The body of a small servo motor, 131 mm long between two end shields; 2,000 a year. Distances run from its rear end.

- A 64 mm stator, 58 long, starts at 55 mm. It must hold 4.5 N m while warming by 70 K, and give its heat to the body.
- The rear shield centres in a 62 mm bore, the front shield by a 63.87 mm spigot that reaches 4 mm in. Four M4 screws at either end, on a 74 mm circle at 30, 150, 210 and 330°, reach up to 10 mm in.
- Four M5 cap screws on an 85 mm circle at 45° hold the motor by its front shield. They go in from behind, so their 8.5 mm heads and the key run along the outside.
- A controller stands on top, 38 mm above the axis, on a flat at least 46 mm wide. Its four M4 screws lie at 10 and 50 mm, 17 mm to either side, and reach 7 mm in. Leads with a plug of 8.2 × 22.7 mm go up into it at 41 mm.

The same outline serves the full length, so the body is an extrusion in 6063-T6, sawn, bored and painted.

The section is a 76 mm square with 48 mm flats. Its corners are notched to 37.8 mm from the axis, which clears the M5 heads by 0.4 mm; a plain square would cover them.

The bore is 62 mm up to 55 mm, where a shoulder stops the stator, then 63.91 mm. The 0.09 mm shrink fit loses 12 × 10⁻⁶ × 64 × 70 = 0.05 mm with warming, so about 0.04 mm stays. The wall there is 6 mm at the flats.

The shields' M4 threads are 11.2 mm deep. The controller's are 8.1 mm deep and blind, so they don't open into the motor. A 14 × 24 mm slot with 3.2 mm corners lets the plug through.

CAD program (build123d, mm):

```python
"""Motor housing. Its rear end lies on z = 0 and its top faces +y. Names that end in _AT count from a point 150 mm ahead of the rear end."""

import math
from build123d import *

EDGE = 0.5  # lead-in chamfers
PITCH = {3: 0.5, 4: 0.7, 5: 0.8, 6: 1.0}
MOTOR_HALF, MOTOR_FLAT, MOTOR_WEB, MOTOR_EDGE_R = 38, 24, 29.5, 1  # half the square, half a flat, where the notch's web starts
HOUSING_FRONT_AT = -19
HOUSING_REAR_AT = -150
HOUSING_BORE = 62
TIE_PCD = 74
TIE_TURNS = (30, 150, 210, 330)
TIE_THREAD = 11.2
LEAD_SLOT_AT = -109
LEAD_SLOT = (14, 24)
STATOR_OD = 64
STATOR_AT = -95
STATOR_SEAT_D = STATOR_OD - 0.09  # a shrink fit, of which 0.04 is left at 70 K of warming
BOX_AT = -123.5
PEDESTAL_SCREWS_AT = (-140, -100)
PEDESTAL_SCREW_Y = 17
PEDESTAL_THREAD = 8.1
DOWN = (Align.CENTER, Align.CENTER, Align.MAX)


def slope(angle):
    return math.tan(math.radians(angle))


def polar(radius, angle):
    return radius * math.cos(math.radians(angle)), radius * math.sin(math.radians(angle))


def circle_of(pcd, turns):
    return [polar(pcd / 2, turn) for turn in turns]


TIE_SPOTS = circle_of(TIE_PCD, TIE_TURNS)
PEDESTAL_SPOTS = [(at - BOX_AT, side * PEDESTAL_SCREW_Y) for at in PEDESTAL_SCREWS_AT for side in (1, -1)]
SLOT_R = 3.2  # corners of the slot for the leads


def half_section(*contours):
    """The half section of a round piece, from contours of (diameter, z) that all run the same way."""
    points = contours[0] + (contours[1][::-1] if len(contours) > 1 else [(0, contours[0][-1][1]), (0, contours[0][0][1])])
    with BuildSketch(Plane.XZ) as sketch:
        with BuildLine():
            Polyline(*[(d / 2, z) for d, z in points], close=True)
        make_face()
    return sketch.sketch


def inside(d, low, high, first=EDGE, last=EDGE):
    """A bore from low to high, with a chamfer at either end."""
    return [*([(d + 2 * first, low)] if first else []), (d, low + first), (d, high - last), *([(d + 2 * last, high)] if last else [])]


def sink(d, depth):
    """A flat-bottomed hole, downward from each location."""
    Cylinder(d / 2, depth, align=DOWN, mode=Mode.SUBTRACT)


def drilled_depth(m, thread):
    return round(thread + 1.5 * PITCH[m] + 0.1, 1)


def tapped(m, thread):
    """A blind tapped hole, downward from each location."""
    sink(m, thread)
    sink(m - PITCH[m], drilled_depth(m, thread))


def from_above(spots, z):
    return Locations(*[(x, y, z) for x, y in spots])


def from_below(spots, z):
    return Locations(*[Location((x, y, z), (180, 0, 0)) for x, y in spots])


def motor_outline(grow=0):
    """Corners of the motor's section: a square with notched corners."""
    half, flat, web = MOTOR_HALF + grow, MOTOR_FLAT + grow, MOTOR_WEB + grow * slope(22.5)
    quarter = [(half, flat), (web, flat), (flat, web), (flat, half)]
    return quarter + [(-y, x) for x, y in quarter] + [(-x, -y) for x, y in quarter] + [(y, -x) for x, y in quarter]


def motor_section(z, grow=0, radius=MOTOR_EDGE_R):
    with BuildSketch(Plane.XY.offset(z)) as section:
        Polygon(*motor_outline(grow), align=None)
        fillet(section.vertices(), radius)
    return section.sketch


HOUSING_L, STATOR_SHOULDER = HOUSING_FRONT_AT - HOUSING_REAR_AT, STATOR_AT - HOUSING_REAR_AT
HOUSING_INSIDE = inside(HOUSING_BORE, 0, STATOR_SHOULDER, last=0) + inside(STATOR_SEAT_D, STATOR_SHOULDER, HOUSING_L, first=0)
TOP_FLAT = Plane((0, MOTOR_HALF, 0), x_dir=(0, 0, 1), z_dir=(0, 1, 0))  # its x runs along the axis

with BuildPart() as housing:
    extrude(motor_section(0), amount=HOUSING_L)
    revolve(half_section(HOUSING_INSIDE), axis=Axis.Z, mode=Mode.SUBTRACT)
    with from_above(TIE_SPOTS, HOUSING_L):
        tapped(4, TIE_THREAD)
    with from_below(TIE_SPOTS, 0):
        tapped(4, TIE_THREAD)
    with BuildSketch(TOP_FLAT):
        with Locations((LEAD_SLOT_AT - HOUSING_REAR_AT, 0)):
            RectangleRounded(*LEAD_SLOT, SLOT_R)
    extrude(amount=-MOTOR_HALF / 2, mode=Mode.SUBTRACT)
    with Locations(*[TOP_FLAT.location * Pos(x + BOX_AT - HOUSING_REAR_AT, y) for x, y in PEDESTAL_SPOTS]):
        tapped(4, PEDESTAL_THREAD)

result = housing.part
```
